- Houses a circuit board that reads a robot's position sensors, on the side of the connector box at its foot.
- Connector box: flat 3 mm steel wall, the datum, with a window of 112 × 66 mm for the cables. Four M5 nuts stand round it, 132 × 80 mm apart.
- Lid: 150 × 100 mm with 6 mm corners, on a gasket, parallel to the wall. Its four M5 × 110 screws run through the housing into those nuts.
- Board: 116 × 76 mm, held 9 mm inside the lid.
- Data socket in the front side: 22 mm hole, four M3 screws on a 24 mm square, 14 mm deep behind its flange. It must clear the board.
- Dust, oil mist, knocks from boots. 400 a year.

Wall and lid close the two ends, so only a frame with four sides is missing. A length of steel box section is just that, with no seams to seal. It is sawn from S235, 150 × 100 mm with a 3 mm wall and 6 mm corners like the lid's, and welded to the connector box.

Inside, 144 × 94 mm take the board and, beyond its ends, the four long screws. They pull the lid straight on to the gasket, so the frame needs no threads or flanges at its rim. But the lid's screw holes open inside the frame, and oil mist would creep in under bare heads. So each screw gets a bonded sealing washer for M5, 1 mm thick. With a frame of 100 mm it would then be 110.2 mm from head to the nut's far end, and the M5 × 110 screws would not fill the thin nuts. The frame is therefore 99 mm long: 1 + 3 + 1.2 + 99 + 3 + 2 = 109.2 mm (washer, lid, squeezed gasket, frame, wall, nut), and the screws end 0.8 mm beyond the nuts.

At 99 mm long there is room behind the board for plugs and cables. The socket's hole lies 41 mm from the lid and 42 mm off the middle of the side. Its body thus begins 30 mm from the lid, well clear of the board. The M3 threads go straight into the wall, with six turns each. Paint follows after welding.

The part in FreeCAD (millimetres):

```python
"""Converter box."""

import FreeCAD as App
import Part
from FreeCAD import Vector

X, Y, Z, O = Vector(1, 0, 0), Vector(0, 1, 0), Vector(0, 0, 1), Vector(0, 0, 0)


def corners(at, u, v):
    return [at + u * i + v * j for i, j in ((-1, -1), (1, -1), (1, 1), (-1, 1))]


SIDE_BOX, SIDE_BOX_WALL, SIDE_BOX_R = (150, 100, 99), 3, 6  # high, deep, long; so long that M5 x 110 on sealing washers still fill their nuts
ROUND_SCREWS, ROUND_CUTOUT = corners(O, X * 12, Z * 12), 22
SIDE_SOCKET = Vector(0, -SIDE_BOX[1] / 2, SIDE_BOX[2] / 2)
DATA_SOCKET = SIDE_SOCKET + Vector(-42, 0, 10)
DATA_HOLES = [
    ([DATA_SOCKET], ROUND_CUTOUT),  # data socket
    ([DATA_SOCKET + p for p in ROUND_SCREWS], 3),  # its screws, tapped through
]


def rounded_block(length, width, height, r):
    """A block centred on the Z axis, with rounded upright edges."""
    block = Part.makeBox(length, width, height, Vector(-length / 2, -width / 2, 0))
    upright = [e for e in block.Edges if e.BoundBox.ZLength > height / 2]
    return block.makeFillet(r, upright)


def side_box(holes):
    length, width, height = SIDE_BOX
    outside = rounded_block(length, width, height, SIDE_BOX_R)
    inside = rounded_block(length - 2 * SIDE_BOX_WALL, width - 2 * SIDE_BOX_WALL, height,
                           SIDE_BOX_R - SIDE_BOX_WALL)
    part = outside.cut(inside)
    for spots, d in holes:
        for p in spots:
            part = part.cut(Part.makeCylinder(d / 2, SIDE_BOX_WALL + 2, p - Y, Y))
    return part


result = side_box(DATA_HOLES)
Part.show(result)
```
